- The hollow stem joins a suction cup to its air tube and hangs it from a robot arm's tool block.
- Datum: the stem's lower end, height upward.
- Cup, from below: M5 male thread 4.5 mm long, sealed by a flat washer 8 mm across.
- Tool block: 8 mm thick with a 6.6 mm hole. Its underside is normally 17 mm up. Owners should be able to shift the cup at least 2 mm up or down.
- Stocked fasteners for the block: M6 thin nuts, 3 mm high.
- Tube, from above: silicone, 4.5 mm outside, 2.5 mm inside, pushed on by hand.
- Load: 4.9 N downward; vacuum 47 kPa.
- The way for the air should be at least 1.8 mm wide.
- Dry indoor use; 300 a year.

Every feature lies on one axis, so the stem is turned from C360 brass, which cuts fine threads and a clean barb without coating.

The foot is 10 mm across and 9 mm long. It gives the 8 mm washer a full face and leaves 2.5 mm round the M5 port, which is 5.5 mm deep for the cup's 4.5 mm thread.

Above it, an M6 thread runs from 11 to about 32 mm. With one nut on each side of the block, its underside can sit from 14 to about 21 mm up, so the cup shifts by at least 3 mm either way.

The top is a 3.8 mm barb, which stretches the 2.5 mm tube and holds it. The bore is 3 mm, narrowing to 2 mm in the barb so that its 3.2 mm neck keeps a 0.6 mm wall. At the 4.6 mm relief under the thread, the load gives 4.9 / 9.5 = 0.5 MPa.

CAD program (CadQuery, mm):

```python
"""Cup stem. M5 port for the cup below, M6 for two nuts that set its height, and a barb for 4.5 x 2.5 tube."""

import cadquery as cq

STEM_FOOT_D, STEM_FOOT_L, STEM_THREAD, STEM_RELIEF, STEM_BARB_Z, STEM_L = 10, 9, 6, (4.6, 2), 33, 41
STEM_BORE = 3
STEM_STEP = 29
STEM_PORT = 5.5
BARB_D, BARB_NECK, BARB_L, BARB_BORE = 3.8, 3.2, 3, 2
CUP_THREAD = 5

r, neck, relief = STEM_THREAD / 2, STEM_RELIEF[0] / 2, STEM_FOOT_L + STEM_RELIEF[1]

# The half section (radius, z) of the turned piece.
section = [
    (CUP_THREAD / 2, 0),
    (STEM_FOOT_D / 2, 0),
    (STEM_FOOT_D / 2, STEM_FOOT_L),
    (neck, STEM_FOOT_L),
    (neck, relief),
    (r, relief),
    (r, STEM_BARB_Z - r + neck),
    (neck, STEM_BARB_Z),
    (BARB_NECK / 2, STEM_BARB_Z),
    (BARB_NECK / 2, STEM_L - BARB_L),
    (BARB_D / 2, STEM_L - BARB_L),
    (BARB_NECK / 2 - 0.2, STEM_L),
    (BARB_BORE / 2, STEM_L),
    (BARB_BORE / 2, STEM_STEP + (STEM_BORE - BARB_BORE) * 0.3),
    (STEM_BORE / 2, STEM_STEP),
    (STEM_BORE / 2, STEM_PORT),
    (CUP_THREAD / 2, STEM_PORT),
]

stem = cq.Workplane("XZ").polyline(section).close().revolve(360, (0, 0, 0), (0, 1, 0))

result = stem
```
